Eighteen three-pin servo plugs stand side by side on one bare pin header, and a plug put in backwards or one row off can damage a servo, so this part must let each in only the right way. The header is 3 rows of 18 pins at 2.54 mm; its base is 2.5 mm high and the pins end 8.5 mm above the circuit board. Each plug is 7.52 x 2.44 mm and 14 mm tall, and has a key 0.7 mm thick that stands out 1.2 mm at its signal end, flush with one broad side. On that side of the header the next connector begins 7.2 mm from the middle row. One is needed a year, glued to the circuit board, for hand forces only.

The plugs already have an off-centre key, so all that is missing is a wall for it to meet. I put a frame round the whole header, 46.1 x 8.0 mm inside, which gives the plugs 0.25 mm at each edge. A plug shifted by a row lands on the wall.

One long side has 18 notches, each 1.1 mm wide and set off the pin's centre to match the key. A plug turned round meets the plain wall opposite and can't go down. A single one turned a quarter still can: where four neighbouring ways are empty, it fits down along a single row, and on the signal row it would draw its supply from the controller's outputs. No wall of the frame can stop that, as the plugs stand only 0.1 mm apart.

So I ask the designer of the leads to join the plugs in sixes before they come to the board: pushed onto a spare piece of the same header, keys all on one side, with a plastic strip 15 x 5 mm glued across their keyless ends, up where they stand clear of the frame. Six measure 5 x 2.54 + 2.44 = 15.1 mm across, so turned a quarter they can't enter the frame's 8.0 mm; three, at 7.5 mm, still would. A plug that has come off its strip, or a single spare, can still lie along a row, so all eighteen plugs must be in before the power goes on; one that lies along a row leaves no room for the rest.

The frame is 10 mm high, 1.5 mm above the pin tips, so a plug is guided before it touches a pin. A seated plug still stands 6.5 mm above the frame, enough to grip. A small chamfer at the mouth leads it in.

The walls are 1.2 mm, and the notched side ends 6.4 mm from the middle row, clear of the next connector. The ribs between notches are only 1.4 mm wide, which powder-printed PA12 holds cleanly.

The model, in FreeCAD:

```python
"""Plug guide. Stands round the servo header: a plug held across it enters only over all three rows, with its key in a notch."""

import FreeCAD as App
import Part
from FreeCAD import Vector

LEAD_IN = 0.3  # chamfer at the frame's mouth
PITCH = 2.54
PLUG_T = PITCH - 0.1
PLUG_PLAY = 0.2
KEY_T, KEY_OUT = 0.7, 1.2  # Futaba J servo plugs
GUIDE_H, GUIDE_WALL = 10, 1.2
SERVO_WAYS = 18


def row(count, at=(0, 0), rows=1):
    """Pins of a header that lies along x."""
    return [(at[0] + (i - (count - 1) / 2) * PITCH, at[1] + (j - (rows - 1) / 2) * PITCH) for i in range(count) for j in range(rows)]


def box(size_x, size_y, x=0, y=0):
    """Block of the guide's height, centred on x, y."""
    return Part.makeBox(size_x, size_y, GUIDE_H, Vector(x - size_x / 2, y - size_y / 2, 0))


def rectangle(size_x, size_y, z):
    """Wire centred on the z axis."""
    x, y = size_x / 2, size_y / 2
    return Part.makePolygon([Vector(-x, -y, z), Vector(x, -y, z), Vector(x, y, z), Vector(-x, y, z), Vector(-x, -y, z)])


length, width = SERVO_WAYS * PITCH + 2 * PLUG_PLAY, 3 * PITCH + 2 * PLUG_PLAY

guide = box(length + 2 * GUIDE_WALL, width + KEY_OUT + 2 * GUIDE_WALL, 0, KEY_OUT / 2)
guide = guide.makeFillet(1, [e for e in guide.Edges if e.BoundBox.ZLength > GUIDE_H / 2])
guide = guide.cut(box(length, width))
notches = [box(KEY_T + 2 * PLUG_PLAY, 2 * KEY_OUT, x, y) for x, y in row(SERVO_WAYS, ((KEY_T - PLUG_T) / 2, width / 2))]
guide = guide.cut(Part.makeCompound(notches)).removeSplitter()

mouth = Part.makeLoft([
    rectangle(length - 2 * LEAD_IN, width - 2 * LEAD_IN, GUIDE_H - 2 * LEAD_IN),
    rectangle(length + 2 * LEAD_IN, width + 2 * LEAD_IN, GUIDE_H),
], True, True)
guide = guide.cut(mouth)

result = guide
Part.show(result)
```
